- The lid of a small camera quadcopter, and the deck for its battery.
- Datum: aircraft centre, nose toward −y.
- Stands on M3 posts at (±16, −79), (±16.3, ±39.5) and (±14, 100).
- Battery: 370 g, 40 mm wide, from y = −72 to 81, on a 25 mm wide pad 2.5 mm thick. Two 20 mm straps pass round plate and pack at y = −15 and 58. At full lift the pack presses with 38 N.
- Camera: tilts about an axis at y = −84.5, 10.5 mm below this plate. Its 14 mm lens must stop against the plate at 40 degrees up.
- Two upright plates, 2 mm thick, locate here by tabs 8.6 mm long and 1.9 mm high at (±10.5, −76).
- A power socket, 15.5 by 8.1 mm, stands up through the plate at (0, 90.5); the lid must lift off over it.
- 1,000 needed yearly.

The pack's 38 N spreads over 153 mm, and the longest span between posts under it is 79 mm. That gives about 194 N mm, carried at worst by two side rails 6 mm wide and 2.5 mm thick: roughly 16 MPa. So 6061-T6 plate can be opened up, and nine triangular windows leave slanting ribs of 2.5 mm between the rails. It is routed and anodised.

The waist narrows to 30 mm where the straps pass. Small ears widen it again at the middle posts. Those four holes are countersunk, so their screw heads lie flush under the pack; the end holes are plain.

The front edge is at y = −86.1, where the lens's upper side arrives at 40 degrees. The tab slots have 0.15 mm of play and relieved corners, since a round cutter leaves no square ones. The socket's opening is 1.5 mm longer and 1.5 mm wider than the socket.

CAD program (CadQuery, mm):

```python
"""Top plate."""

from math import cos, radians, sin, tan
import cadquery as cq

MOTOR_X, MOTOR_Y = 115, 96.5
ROTORS = {  # side in x, side in y, hand (1 = anticlockwise from above), angle of the first blade
    "front left": (1, -1, -1, 73),
    "front right": (-1, -1, 1, 39),
    "rear right": (-1, 1, -1, 56),
    "rear left": (1, 1, 1, 70),
}
BOTTOM_T = 3
TOP_T = 2.5
CHEEK_T = 2
LONG_STANDOFF = 25
TOP_Z = BOTTOM_T + LONG_STANDOFF
M3_HOLE = 3.2
M3_SINK = 6.72
NOSE_POST = (16, -79)
TAIL_POST = (14, 100)
ARM_SWEEP = 30
POST_AT = 114
CAMERA_W = 19
LENS_D = 14
PIVOT_Y = -84.5
PIVOT_Z = 17.5
TILT_MAX = 40
TAB_Y, TAB_L, TAB_PLAY, RELIEF_R = -76, 8.6, 0.15, 0.8  # the slots take the thickest sheet and the longest tab
BROW_Y = PIVOT_Y - (TOP_Z - PIVOT_Z - LENS_D / 2 / cos(radians(TILT_MAX))) / tan(radians(TILT_MAX))  # stops the lens
WAIST = 15  # half the width of the top plate under the straps
XT60_W = 15.5
XT60_T = 8.1
XT60_Y = 90.5


def on_arm(along, across=0):
    """A point of the rear left arm: from its motor toward the root, and across toward the tail."""
    c, s = cos(radians(ARM_SWEEP)), sin(radians(ARM_SWEEP))
    return MOTOR_X - along * c - across * s, MOTOR_Y - along * s + across * c


def pair(x, y):
    return [(x, y), (-x, y)]


def four(x, y):
    return [(sx * x, sy * y) for sx, sy, *_ in ROTORS.values()]


MID_POSTS = four(*on_arm(POST_AT))
END_POSTS = pair(*NOSE_POST) + pair(*TAIL_POST)
CHEEK_X = (CAMERA_W + CHEEK_T) / 2


def rounded(corners):
    """A plate-thick polygon from (x, y, corner radius)."""
    outline = cq.Wire.makePolygon([cq.Vector(x, y, 0) for x, y, _ in corners], close=True)
    face = cq.Face.makeFromWires(outline)
    for x, y, r in corners:
        if r:
            corner = min(face.Vertices(), key=lambda v: (v.Center() - cq.Vector(x, y, 0)).Length)
            face = face.fillet2D(r, [corner])
    return cq.Workplane("XY").add(face.outerWire()).toPending().extrude(TOP_T)


def both_sides(half):
    """Corners of the +x half, followed by their mirror images."""
    return half + [(-x, y, r) for x, y, r in reversed(half) if x]


def both_ends(half):
    return half + [(x, -y, r) for x, y, r in reversed(half) if y]


def cut_windows(body, windows):
    """Takes rounded polygons out of the body."""
    for corners in windows:
        body = body.cut(rounded(corners))
    return body


def lattice(start, count, pitch, half, r=1.6, rib=3):
    """Triangular windows that point left and right in turn."""
    return [[(-half * (-1) ** k, start + k * pitch - pitch + rib, r), (half * (-1) ** k, start + k * pitch, r), (-half * (-1) ** k, start + k * pitch + pitch - rib, r)] for k in range(count)]


def tab_slots():
    """Square-ended slots for the camera plates' tabs, relieved at the corners for the cutter."""
    w, l, r = (CHEEK_T + TAB_PLAY) / 2, (TAB_L + TAB_PLAY) / 2, RELIEF_R
    slot = (
        cq.Workplane("XY")
        .moveTo(-w, l)
        .lineTo(w, l)
        .threePointArc((w + r, l - r), (w, l - 2 * r))
        .lineTo(w, -l + 2 * r)
        .threePointArc((w + r, -l + r), (w, -l))
        .lineTo(-w, -l)
        .threePointArc((-w - r, -l + r), (-w, -l + 2 * r))
        .lineTo(-w, l - 2 * r)
        .threePointArc((-w - r, l - r), (-w, l))
        .close()
        .extrude(TOP_T)
    )
    left, right = [slot.translate((x, y, 0)) for x, y in pair(CHEEK_X, TAB_Y)]
    return left.union(right)


y = on_arm(POST_AT)[1]
ear = [(WAIST, y + 7, 2.5), (21.2, y + 3.5, 3), (21.2, y - 3.5, 3), (WAIST, y - 10, 5)]
edge = [(20.5, BROW_Y, 5), (20.5, -74, 4), (WAIST, -66, 6), *both_ends(ear)[::-1], (WAIST, 87, 6), (18.5, 94, 4), (18.5, 104.5, 4)]
xt60 = (
    cq.Workplane("XY")
    .center(0, XT60_Y)
    .rect(XT60_W + 1.5, XT60_T + 1.5)
    .extrude(TOP_T)
    .edges("|Z")
    .fillet(1.2)
)

plate = cut_windows(rounded(both_sides(edge)), lattice(-50, 9, 14.5, 9))
plate = plate.cut(tab_slots()).cut(xt60)
plate = plate.faces(">Z").workplane(origin=(0, 0, 0)).pushPoints(END_POSTS).hole(M3_HOLE)
plate = (  # flush heads under the battery
    plate.faces(">Z")
    .workplane(origin=(0, 0, 0))
    .pushPoints(MID_POSTS)
    .cskHole(M3_HOLE, M3_SINK, 90)
)

result = plate
```
